A screw that bears directly on stranded cable twists and cuts it. Design the small foot that sits under the screw and stands still while the screw turns.

The datum is the screw's tip. A 2.1 mm bore runs up from it for 5.5 mm, then opens to 3 mm. The screwdriver slot's floor is 6.6 mm up, and nothing may stand above that. The foot has to stay on the screw for good and pass with it through a 1/4 BSF thread, 5.1 mm at its minor diameter.

It presses copper conductors of 2 to 10 mm² against the round floor of a 5.8 mm tunnel with about 1,800 N, and should close to less than 1 mm from that floor. The yearly quantity is 200,000.

The foot must be peened in place, so it needs a ductile metal: C260 brass, cold headed from wire with no waste.

Its head is 5 mm across, just small enough for the thread, and 2 mm thick. The face is a 3.4 mm flat with a bevel round it. The flat's edge meets the tunnel's curve when its middle is 0.55 mm from the floor, which still grips a 2 mm² conductor. On the flat alone, 1,800 N gives about 198 MPa.

The 2 mm stem runs loosely in the 2.1 mm bore. Its end is peened to 2.7 mm inside the wider part, with 0.15 mm of end float so that the screw can turn freely. The peened end finishes 6.25 mm up, 0.35 mm below the slot's floor.

The model, in OpenSCAD:

```openscad
// Clamp pad. Stands still on the conductor while the screw turns; its stem is peened over loosely in the screw's counterbore.
// Z = 0 is the face that presses the conductor; the screw's tip bears on the head at Z = pad_h.

$fn = 96;

clamp_bore_l = 5.5;
pad_d = 5;
pad_h = 2;
pad_flat_d = 3.4;
pad_bevel_h = 1;
stem_d = 2;
stem_float = 0.15;
peen_d = 2.7;
peen_h = 0.6;

peen_z = pad_h + clamp_bore_l + stem_float;

module pad() {
    rotate_extrude()
        polygon([
            [0, 0],
            [pad_flat_d / 2, 0],
            [pad_d / 2, pad_bevel_h],
            [pad_d / 2, pad_h],
            [stem_d / 2, pad_h],
            [stem_d / 2, peen_z],
            [peen_d / 2, peen_z],
            [peen_d / 2, peen_z + peen_h],
            [0, peen_z + peen_h]
        ]);
}

pad();
```
